Two LEDs shine forward from the nose of a palm-sized quadcopter, and this piece frames the clear lens before them and gathers their light. With x aft from the nose tip and z up from the ground, the skin leans back 0.6 mm per mm below z 41.6, where a canopy closes the top; the shell's notch reaches back to x 10.4, its lower edge at z 37.8 in the middle and 32.1 from y 11.3 to 18.3 each side, and two ribs on the deck leave a slot from x 9.15 to 10.5, between z 31.8 and 33.4. The lens is 1 mm thick, flush with the skin, from z 33.4 (39.1 in the middle) to 40.3, and the LED board, 36 x 6.6 x 0.8 mm with its front at x 11.4, has 1.6 mm holes at y ±3.2, z 35.9 and its LEDs at y ±15, z 37; we build 300,000 a year.

The piece must reflect light and fill a curved notch, so I mould it in ABS and paint it silver. It is drawn along the lamps' axes, which lets both reflector cups open straight to the front. They narrow to a back wall 1.1 mm thick, with a 4.7 mm hole for each LED.

The front is cut back 1 mm where the lens lies, so that it ends flush. The edge keeps 0.05 mm from the notch.

No screws are needed. A tongue 10 mm wide and 1.1 mm thick drops into the deck's slot, and the canopy keeps it down. Two 1.5 mm pegs take the board's holes, and their 2.7 mm shoulders set its front at x 11.4. The pegs are 0.1 mm loose in the holes, so glue holds the board on them, as it holds the lens in its recess. A pocket in the back cores the middle, which would otherwise be nearly 4 mm of solid plastic and would sink.

CAD program (FreeCAD, mm):

```python
"""Nose bezel."""

import math

import FreeCAD as App
import Part
from FreeCAD import Vector

WALL = 1.0
DRAFT = 0.7
LEAST_DRAFT = 0.55
FAR = 200
DECK_Z = 30.8
DECK_TOP = DECK_Z + WALL
NOSE_SEAM, WINDOW_TOP = 41.6, 42.2
SHOULDER_X = 54.4
HEAD_HALF = 27.3
HEAD = [(0, 0), (0.4, 8), (1.6, 15), (4.3, 19.3), (8.5, 21.7), (15, 24), (25, 26), (38, 27.1), (SHOULDER_X, HEAD_HALF)]
SHOULDER_END = (64.6, 16.3)
NOSE_RAKE = 0.6
CHINE_Z = 36
CHINE_R = 5.6
BEZEL_X, BEZEL_WALL, LENS_END, TONGUE_FOOT = 10.4, 1.15, 8.4, DECK_TOP + 0.2
GOGGLE = [(0, 37.8), (4.5, 37.8, 4), (11.3, 32.1, 4), (18.3, 32.1, 3), (26, 37.5)]  # lower edge, as (y, z)
LENS = [(5, 39.1, 4), (11.8, 33.4, 3), (24, 33.4, 0), (24, 40.3, 0)]
EYE = [(7.3, 37.8, 0.6), (12.1, 33.8, 2.4), (16.9, 33.8, 1.5), (18.6, 36.2, 2), (20.1, 39.9, 1), (7.3, 39.9, 0.6)]
LAMP_Y, LAMP_Z, LAMP_HOLE = 15, 37, 4.7
LIGHT_BOARD_X = 11.4
LIGHT_PEG = (3.2, 35.9, 1.5)
SIDES = (-1, 1)
ALONG_X = App.Placement(Vector(0, 0, 0), App.Rotation(Vector(1, 1, 1), 120))  # sketch axes y and z, height x


def lean(height, draft=DRAFT):
    return abs(height) * math.tan(math.radians(draft))


def rect(x0, x1, y0, y1, r=0):
    return [(x0, y0, r), (x1, y0, r), (x1, y1, r), (x0, y1, r)]


def outline(corners, z=0, grow=0):
    """A polygon of (x, y[, corner radius]) at height z, grown all round."""
    points = [Vector(c[0], c[1], z) for c in corners]
    turn = math.copysign(1, sum(a.cross(b).z for a, b in zip(points, points[1:] + points[:1])))
    bends = []
    for k, corner in enumerate(corners):
        come = (points[k] - points[k - 1]).normalize()
        go = (points[(k + 1) % len(points)] - points[k]).normalize()
        point = points[k] + (come + go).cross(Vector(0, 0, turn)) * (grow / (1 + come.dot(go)))
        if len(corner) < 3 or not corner[2]:
            bends.append([point])
            continue
        radius = max(corner[2] + grow * turn * math.copysign(1, come.cross(go).z), 0.1)
        half = math.acos(come.dot(go)) / 2
        reach, sag = radius * math.tan(half), radius * (1 / math.cos(half) - 1)
        bends.append([point - come * reach, point + (go - come).normalize() * sag, point + go * reach])
    edges = []
    for bend, following in zip(bends, bends[1:] + bends[:1]):
        if len(bend) == 3:
            edges.append(Part.Arc(*bend).toShape())
        edges.append(Part.LineSegment(bend[-1], following[0]).toShape())
    return Part.Wire(edges)


def prism(corners, x0, x1, draft=DRAFT, grow=0):
    """The outline of (y, z) at x0, narrowing by the draft toward x1."""
    if draft:
        ends = [outline(corners, x0, grow), outline(corners, x1, grow - lean(x1 - x0, draft))]
        solid = Part.makeLoft(ends, True, True)
    else:
        solid = Part.Face(outline(corners, x0, grow)).extrude(Vector(0, 0, x1 - x0))
    return solid.transformed(ALONG_X.toMatrix())


def peg(y, z, d, x0, x1):
    """A round boss or hole, d across, from x0 to x1."""
    return Part.makeCylinder(d / 2, x1 - x0, Vector(x0, y, z), Vector(1, 0, 0))


def under_side_line(line):
    """All that lies under a line of (x, z), right across."""
    corners = line + [(line[-1][0], -FAR), (line[0][0], -FAR), line[0]]
    return Part.Face(Part.makePolygon([Vector(x, -FAR, z) for x, z in corners])).extrude(Vector(0, 2 * FAR, 0))


def head_outline(z, side, nose, rear):
    """The head at height z, drawn in at its sides, nose and shoulders."""
    half = [(x + nose * (1 - x / SHOULDER_X), y * (1 - side / HEAD_HALF)) for x, y in HEAD]
    slope = (SHOULDER_END[0] - SHOULDER_X) / (HEAD_HALF - SHOULDER_END[1])
    half[-1] = (SHOULDER_X + side * slope - rear * math.hypot(1, slope), half[-1][1])
    end_x, end_y = SHOULDER_END[0] - rear * math.hypot(1, slope), SHOULDER_END[1]
    front = [Vector(x, -y, z) for x, y in half[:0:-1]] + [Vector(x, y, z) for x, y in half]
    run = [0.0]
    for a, b in zip(HEAD, HEAD[1:]):
        run.append(run[-1] + math.dist(a, b))
    back = [front[-1], Vector(end_x + 3 * slope, end_y - 3, z), Vector(end_x + 3 * slope, 3 - end_y, z), front[0]]
    curve = Part.BSplineCurve()
    curve.interpolate(Points=front, Parameters=[-s for s in run[:0:-1]] + run)
    return Part.Wire([curve.toShape()] + [Part.LineSegment(a, b).toShape() for a, b in zip(back, back[1:])])


def hull(wall=0):
    """The head under the seam: raked nose, upright sides and a round chine."""
    bottom, top, levels = DECK_Z + wall, WINDOW_TOP + 1, []
    for share in (0, 0.035, 0.09, 0.16, 0.24, 0.33, 0.42, 0.52, 0.62, 0.72, 0.81, 0.89, 0.95, 1):
        z = bottom + (top - bottom) * share
        chine = CHINE_R - math.sqrt((CHINE_R - wall) ** 2 - max(CHINE_Z - z, 0) ** 2)
        draft = lean(top - z, 1.5) - lean(top - WINDOW_TOP, 1.5)
        levels.append(head_outline(z, chine + draft, (NOSE_SEAM - z) * NOSE_RAKE + wall * math.hypot(1, NOSE_RAKE), wall + draft))
    return Part.makeLoft(levels, True, False, False, 8)


def goggle(grow=0):
    """The notch in the nose that takes the bezel."""
    corners = [(-y, z, *r) for y, z, *r in GOGGLE[:0:-1]] + GOGGLE[1:] + [(GOGGLE[-1][0], 60), (-GOGGLE[-1][0], 60)]
    return prism(corners, BEZEL_X + grow, -5, grow=grow)


def lens_window():
    return prism([(-y, z, r) for y, z, r in LENS[::-1]] + LENS, -2, LENS_END, 0)


y, z, d = LIGHT_PEG
bezel = hull().common(goggle(-0.05))
bezel = bezel.common(under_side_line([(-1, NOSE_SEAM - lean(BEZEL_X + 1, LEAST_DRAFT)), (BEZEL_X, NOSE_SEAM)]))
bezel = bezel.cut(lens_window().cut(hull(WALL)))
for side in SIDES:  # reflector cups
    bezel = bezel.cut(prism([(side * u, v, r) for u, v, r in EYE], 0, BEZEL_X - BEZEL_WALL, 1))
    bezel = bezel.cut(peg(side * LAMP_Y, LAMP_Z, LAMP_HOLE, BEZEL_X - 2, BEZEL_X + 1))
bezel = bezel.fuse(prism(rect(-5, 5, TONGUE_FOOT, 38.6), BEZEL_X - BEZEL_WALL, BEZEL_X - 0.05, 0)).removeSplitter()  # tongue
bezel = bezel.cut(prism(rect(-6, 6, 39, 40.4, 0.4), BEZEL_X, 4.6))
for side in SIDES:  # pegs for the light board
    bezel = bezel.fuse(peg(side * y, z, d + 1.2, BEZEL_X - 0.3, LIGHT_BOARD_X))
    bezel = bezel.fuse(peg(side * y, z, d, BEZEL_X, LIGHT_BOARD_X + 1.4))

result = bezel.removeSplitter()
Part.show(result)
```
